- Clamps a banjo elbow to a vacuum pump's port and carries the gas between them.
- Elbow: 17 mm long on the screw's axis, bore 10.2 mm; its 4 mm side passage opens at mid-length and may point in any direction.
- Bonded seals, 1.5 mm thick with a 10.7 mm bore, lie at both ends of the elbow.
- Port: G1/8 to ISO 228 in aluminium 6063-T6, 9 mm deep, opening into an 8.8 mm gallery.
- Tightened to 6 Nm with a spanner; undone at every service.
- A hose fitting, 16 mm wide, stands 24 mm to one side.
- Dry gas only; 6,000 a year.

Elbow and seals take 20 mm, so a 27 mm shank leaves 7 mm in the port's 9 mm of thread. I turn it from hexagon bar, 14 mm across flats, which gives the head without milling. 6061-T6 is light, machines well and is strong enough. Left bare, its thread would gall in the aluminium port, which is undone at every service, so the finished screw is anodised black.

Gas passes through a 4.2 mm bore and a 3 mm hole drilled right across, 10 mm under the head, level with the elbow's passage. The two openings together match the bore's area. A waist of 8.4 mm makes a ring-shaped channel inside the elbow, so it doesn't matter which way the cross hole points.

The waist at the cross hole is the weakest section, with about 29 mm² left. Tightening to 6 Nm pulls about 6 / (0.2 × 0.0097) = 3.1 kN, or 107 MPa, well below the alloy's yield.

The part in build123d (millimetres):

```python
"""Hollow screw."""

from math import cos, radians, sin, tan
from build123d import *

G_D = 9.73
RING_T = 1.5
HEX_AF = 14
HEX_H = 4
ELBOW_L = 17
HOLLOW_L, HOLLOW_BORE, CROSS_D, HOLLOW_WAIST, WAIST_FROM, WAIST_TO = 27, 4.2, 3, 8.4, 4, 18
DOWN = (Align.CENTER, Align.CENTER, Align.MAX)
CUT = Mode.SUBTRACT
FLIP = Rot(0, 180, 0)


def polar(r, angle):
    return r * cos(radians(angle)), r * sin(radians(angle))


def radial(angle, r, z):
    """The plane that faces outward at an angle about z."""
    return Plane(origin=(*polar(r, angle), z), x_dir=(0, 0, 1), z_dir=(*polar(1, angle), 0))


def outline(points, mode=Mode.ADD):
    """A polygon in the open sketch; a third number rounds that corner."""
    with BuildSketch() as s:
        with BuildLine():
            Polyline([p[:2] for p in points], close=True)
        make_face()
        for p in points:
            if len(p) > 2 and p[2]:
                fillet(s.vertices().sort_by_distance((*p[:2], 0))[0], p[2])
    face = s.face()
    add(face if face.normal_at().Z > 0 else -face, mode=mode)


def turned(points, mode=Mode.ADD):
    """An (r, z) outline, revolved about z in the open part."""
    with BuildSketch(Plane.XZ) as s:
        outline(points)
    revolve(s.sketch, Axis.Z, mode=mode)


def drilled(d, depth, thread=0, thread_depth=0):
    """The room of a blind hole below z = 0, with its 140 degree point and its thread."""
    with BuildPart() as p:
        turned([(0, 0), (d / 2, 0), (d / 2, -depth), (0, -depth - d / 2 * tan(radians(20)))])
        if thread:
            Cylinder(thread / 2, thread_depth, align=DOWN)
    return p.part


def hex_head():
    """A chamfered hexagon on z = 0 in the open part."""
    with BuildSketch() as s:
        RegularPolygon(HEX_AF / 2, 6, major_radius=False)
    extrude(s.sketch, HEX_H)
    turned([(HEX_AF / 2 - 0.2, HEX_H), (HEX_AF / 2 + 1.8, HEX_H - 1), (HEX_AF / 2 + 1.8, HEX_H)], CUT)


r, waist_r, cross = G_D / 2, HOLLOW_WAIST / 2, RING_T + ELBOW_L / 2
with BuildPart() as p:
    hex_head()
    turned([(0, 0), (r, 0), (r, -WAIST_FROM), (waist_r, -WAIST_FROM), (waist_r, -WAIST_TO), (r, -WAIST_TO), (r, 0.7 - HOLLOW_L),
            (r - 0.7, -HOLLOW_L), (0, -HOLLOW_L)])
    with Locations(Pos(0, 0, -HOLLOW_L) * FLIP):
        add(drilled(HOLLOW_BORE, HOLLOW_L - cross + 3), mode=CUT)
    with Locations(radial(90, 0, -cross)):
        Hole(CROSS_D / 2)

result = p.part
```
